One conductor on an insulating ceramic, 52 x 40 mm, feeds the upper switch of a power circuit. Places are x / y from the ceramic's middle, in mm.

- Carries two transistors, 9 x 12, centred at 5.6 / 2.3 and 15.2 / 2.3, and two diodes, 9 x 7.4, at 5.6 / -8 and 15.2 / -8. All connect through their undersides.
- A busbar foot lands between x 2.6 and 19.8, y 11.6 and 18.6, and brings 300 A.
- On one ceramic, a 0.4 mm sense wire lands at 16 / 9.85.
- Other conductors end at x = -0.5 on the left, y = -13.2 in front and x = 21.3 on the right. They differ by up to 1200 V; keep 0.8 mm clear, under gel.
- Keep 0.8 mm of ceramic bare at y = 20.
- 200,000 a year.

Four chips and a foot in one block call for a plain rectangle. It runs from x 0.5 to 20.3 and from y -12.2 to 19, so it is 19.8 x 31.2 mm. That leaves at least 1 mm to each neighbour and to the ceramic's edge, and at least 0.4 mm of copper outside every chip and the foot.

At 0.3 mm thick the section is 5.9 mm², so 300 A runs at about 50 A/mm². A free strip could not bear that, but over 15 mm the loss is only about 4 W, and the whole face lies on cooled ceramic.

Oxygen-free copper foil is blanked to shape, with 0.4 mm corner radii, and left bare for bonding. Blanking uses the foil directly and needs no etching.

CAD program (CadQuery, mm):

```python
"""Plus track."""

import cadquery as cq

SUBSTRATE_W = 52
SUBSTRATE_L = 40
COPPER_T = 0.3
BARE_RIM, GAP, TRACK_R = 1, 1, 0.4
COPPER_X, COPPER_Y = SUBSTRATE_W / 2 - BARE_RIM, SUBSTRATE_L / 2 - BARE_RIM
RAIL_W, RAIL_PITCH = 1.5, 2.2  # gate and sense tracks
GATE_X = COPPER_X - RAIL_W / 2
SENSE_X = GATE_X - RAIL_PITCH
FIELD_X, FIELD_Y = SENSE_X - RAIL_W / 2 - GAP, 10.5  # the copper under the chips
SWITCH_Y = -1.7  # the middle of the field under the chips
FIELD_FRONT = SWITCH_Y - FIELD_Y
PLUS_TRACK = [(GAP / 2, FIELD_FRONT), (FIELD_X, FIELD_FRONT), (FIELD_X, COPPER_Y), (GAP / 2, COPPER_Y)]

result = (
    cq.Workplane("XY")
    .polyline(PLUS_TRACK)
    .close()
    .extrude(COPPER_T)
    .edges("|Z")
    .fillet(TRACK_R)
)
```
